A safety shutter blocks the live holes of a mains socket until both pins of a plug arrive together. Datum: earth pin axis; z = 0 on the deck.

- Pins of 4 to 5 mm come down at y = 0, at x = ±9.5 or ±13; both must pass, one alone must not.
- It slides along y in a box: x ±18.5, y −3 to 13, with a bay x ±7.15 reaching to y = −13.7.
- A rail 1.2 mm wide lies along x = 0, its top at z = 2.9. Catches 1 mm high stand at x = ±16.1 to ±18.7, y = 7.6 to 9.6.
- A tube 7.8 mm square surrounds the earth pin; at its foot is a hood 11.6 × 7.8 mm, up to z = 3.9.
- A keeper rib lies above the middle at z = 7.8.
- The box's lid lies at z = 8.4. Over the shutter's ends it has windows, x = ±5.7 to ±18.5, y = 0 to 13, which the well's floor closes at z = 9.5.
- A return spring, 3.5 mm inside, bears on the tube at y = −3.9, axis z = 5.5; 0.4 N at rest at 8.4 mm long, 1.1 N when open.
- Dry indoor use, V-0; 1,200,000 a year.

The part must slide for two pins and jam for one, so it balances on the rail. A groove 0.7 mm deep sits over the rail and leaves 2.2 mm under the ends. With 18 mm from middle to end, one probe can tip it 7°. From about 4° its back edge meets a catch after a run of 0.4 mm.

Ramps at 45° turn the pins' push sideways. Their toe starts at y = −3 and must clear a 5 mm pin at y = 2.5: 5.5 mm of travel, where the box allows 5.8 mm.

A closed frame joins the ramps round the earth tube. Its window is 9 mm wide, 0.6 mm clear on each side, and its underside arches over the hood. A peg of 2.6 × 1.8 mm holds the spring.

It is moulded in PA6 V0, which slides well unlubricated. The ramps are cored from below to keep the walls thin, and their undersides stay open along the mould's pull.

CAD program (CadQuery, mm):

```python
"""Shutter. Two pins drive the ramps aside; one alone tips it on its rail, against a catch.

Here z = 0 is the shutter's underside, 2.2 mm above the deck.
"""

import math
import cadquery as cq

BASE_RIB = 1.5
RIB_DRAFT = 0.5
PLAY = 0.2
BOX_WALL = 1.2
SHUTTER_L = 36
SHUTTER_FRONT = -3
SHUTTER_BACK = 7.2
SHUTTER_H = 5.3
RAMP, RAMP_LAND, CORING_X, CORING_L, END_EASE = 45, 0.5, 12.1, 9.2, (4, 0.6)
FRAME_W, FRAME_WINDOW, ARCH_W, ARCH_H, PEG_SIZE = 13, 9, 12.3, 2.4, (2.6, 1.8, 1.8)
RAIL_W = 1.2
RAIL_PLAY = 0.15
RAIL_DEEP = 0.7
TUBE_W = 7.8
SPRING_L = 8.4
SPRING_Y = -TUBE_W / 2 - SPRING_L
FRAME_FRONT = SPRING_Y - BOX_WALL
UP = (True, True, False)
BEHIND = (True, False, False)


def slope(angle):
    return math.tan(math.radians(angle))


crest = SHUTTER_FRONT + (SHUTTER_H - RAMP_LAND) / slope(RAMP)
end, (ease_l, ease_h), window_l = SHUTTER_L / 2, END_EASE, TUBE_W / 2 + PLAY - SPRING_Y

shutter = (
    cq.Workplane("XY", origin=(0, SHUTTER_FRONT, 0))
    .rect(SHUTTER_L, SHUTTER_BACK - SHUTTER_FRONT, centered=(True, False))
    .extrude(SHUTTER_H, taper=RIB_DRAFT)
)
ramp = (
    cq.Workplane("YZ")
    .polyline([(SHUTTER_FRONT, RAMP_LAND), (crest, SHUTTER_H), (SHUTTER_FRONT, SHUTTER_H)])
    .close()
    .extrude(SHUTTER_L, both=True)
)
# the ends are eased, to rise under the well's floor
ease = (
    cq.Workplane("XZ")
    .polyline([(end - ease_l, SHUTTER_H), (end, SHUTTER_H - ease_h), (end, SHUTTER_H)])
    .close()
    .extrude(SHUTTER_L, both=True)
)
shutter = shutter.cut(ramp).cut(ease).cut(ease.mirror("YZ"))

frame = (
    cq.Workplane("XY", origin=(0, FRAME_FRONT, 0))
    .rect(FRAME_W, SHUTTER_BACK - FRAME_FRONT, centered=(True, False))
    .extrude(SHUTTER_H, taper=RIB_DRAFT)
)
shutter = shutter.union(frame)

# its sides arch over the hood, and its window clears the tube
at_spring = cq.Workplane("XY", origin=(0, SPRING_Y, 0))
over_arch = cq.Workplane("XY", origin=(0, SPRING_Y, ARCH_H))
shutter = (
    shutter.cut(at_spring.box(ARCH_W, window_l, ARCH_H, centered=BEHIND))
    .cut(at_spring.box(SHUTTER_L, SHUTTER_FRONT - SPRING_Y, ARCH_H, centered=BEHIND))
    .cut(over_arch.box(FRAME_WINDOW, window_l, SHUTTER_H, centered=BEHIND))
    .union(over_arch.box(*PEG_SIZE, centered=BEHIND))  # pilot for the spring
    .cut(cq.Workplane("XY").box(RAIL_W + 2 * RAIL_PLAY, SHUTTER_L, RAIL_DEEP, centered=UP))
)

# cored out under the ramps
coring = (
    cq.Workplane("XY", origin=(0, SHUTTER_FRONT, 0))
    .rarray(2 * CORING_X, 1, 2, 1)
    .rect(CORING_L, SHUTTER_BACK - SHUTTER_FRONT - BASE_RIB, centered=(True, False))
    .extrude(SHUTTER_H - BASE_RIB, taper=RIB_DRAFT)
)
foot = SHUTTER_FRONT + BASE_RIB
ramp_wall = (
    cq.Workplane("YZ")
    .polyline([
        (SHUTTER_FRONT, 0),
        (foot, 0),
        (foot + SHUTTER_H / slope(RAMP), SHUTTER_H),
        (SHUTTER_FRONT, SHUTTER_H),
    ])
    .close()
    .extrude(SHUTTER_L, both=True)
)

result = shutter.cut(coring.cut(ramp_wall))
```
